- Bridges the top of the gap between two upright plates on a flail head, over the nose of its hydraulic motor, and gives a hook a place to lift that end.
- Datum: the motor's shaft, seen from the head's right; x forward, z up. The shaft can shift 20 mm up its belt line and 32 down.
- The nose is 82 mm across. One plate holds the motor by two M12 bolts, at (64, 35) and (-64, -35), and needs 20 mm of steel round them.
- The gap, with the motor plate's thickness, is 112 mm wide. Both plates are cut to the cover's line.
- The head's shell lies in front; at x = 181 its outer face is at z = -81.
- Lift on the hook: 1.5 kN.
- Stones, branches, wet grass.
- 150 a year.

Branches and stones hit this cover, and it ties two plates together, so it is 4 mm S355, cut flat, bent twice and welded to both.

The line rises from (-101, 48) to a flat top at z = 136, then slopes down to (181, -75), where it ends about 6 mm above the shell. The long slope lets branches slide off. It passes about 29 mm from the upper M12 bolt, so the motor plate keeps its steel there, and the nose stays well clear even when the belt is drawn tight. Both bends have 60 mm inside radius, which leaves no sharp corner to catch.

The strip is 112 mm wide and lies over the motor plate's edge, where it is welded. Low on the front slope, a three-cornered hole takes the hook, close to the welded edge. With its corners rounded at 6 mm it is about 30 x 42 mm, and passes a round of 25 mm.

CAD program (FreeCAD, mm):

```python
"""Motor cover, drawn where it sits on the machine, with the head level.

The motor's shaft lies at x = 1296.8, z = 564.1; y counts to the left from the machine's middle.
"""

import math
import FreeCAD as App
import Part
from FreeCAD import Vector

X = Vector(1, 0, 0)
Y = Vector(0, 1, 0)
Z = Vector(0, 0, 1)
HEAD_HALF = 730
END_T = 8
SHELL_T = 4
HEAD_IN = HEAD_HALF - END_T
MOTOR_PLATE_Y, MOTOR_PLATE_T = -622, 12
TOWER_LINE = [(1196, 612), (1222, 700, 60), (1322, 700, 60), (1478, 489)]


def across(y=0):
    """The placement of a side view, x and z."""
    return App.Placement(Vector(0, y, 0), App.Rotation(X, 90))


def outline(points, r=0):
    """A polygon whose corners have the radius r, or their own as a third number."""
    corners, stretches = [Vector(*p[:2]) for p in points], []
    for k, corner in enumerate(corners):
        radius = points[k][2] if len(points[k]) > 2 else r
        back = (corners[k - 1] - corner).normalize()
        on = (corners[(k + 1) % len(corners)] - corner).normalize()
        half = back.getAngle(on) / 2
        reach, rise = radius / math.tan(half), radius / math.sin(half) - radius
        if reach > 0.01:
            stretches.append([corner + back * reach, corner + (back + on).normalize() * rise, corner + on * reach])
        else:
            stretches.append([corner])
    edges = []
    for last, this in zip([stretches[-1], *stretches], stretches):
        edges.append(Part.LineSegment(last[-1], this[0]).toShape())
        if len(this) > 1:
            edges.append(Part.Arc(*this).toShape())
    return Part.Face(Part.Wire(edges))


def beside(points, t, r=0):
    """Both faces of a sheet of thickness t that lies to the left of a line and is bent at its corners, to the inside radius r or their own."""
    line = [Vector(*p[:2]) for p in points]
    ways = [(b - a).normalize() for a, b in zip(line, line[1:])]
    near, far = [], []
    for point, given, before, after in zip(line, points, [ways[0], *ways], [*ways, ways[-1]]):
        other = point + Z.cross(before + after) * (t / (1 + before.dot(after)))
        radius, turn = given[2] if len(given) > 2 else r, before.cross(after).z
        near.append((point.x, point.y, radius + t * (turn > 0) if abs(turn) > 1e-9 else 0))
        far.append((other.x, other.y, radius + t * (turn < 0) if abs(turn) > 1e-9 else 0))
    return near, far


def folded(points, t, r):
    near, far = beside(points, t, r)
    return outline(near + far[::-1])


def side_view(point, y=0):
    return Vector(point[0], y, point[1])


def facet(origin, x_dir, y_dir):
    x_dir = Vector(x_dir).normalize()
    return App.Placement(origin, App.Rotation(x_dir, y_dir, x_dir.cross(y_dir), "XYZ"))


profile = folded(TOWER_LINE, SHELL_T, 60).transformed(across(-HEAD_IN).toMatrix())
cover = profile.extrude(Y * (HEAD_IN + MOTOR_PLATE_Y + MOTOR_PLATE_T))

slope = facet(side_view(TOWER_LINE[-1]), side_view(TOWER_LINE[-2]) - side_view(TOWER_LINE[-1]), Y)
hole = outline([(18, -705), (52, -690), (18, -650)], 6).translated(Z * -8).extrude(Z * 16)
cover = cover.cut(hole.transformed(slope.toMatrix()))  # lifting hole

result = cover
Part.show(result)
```
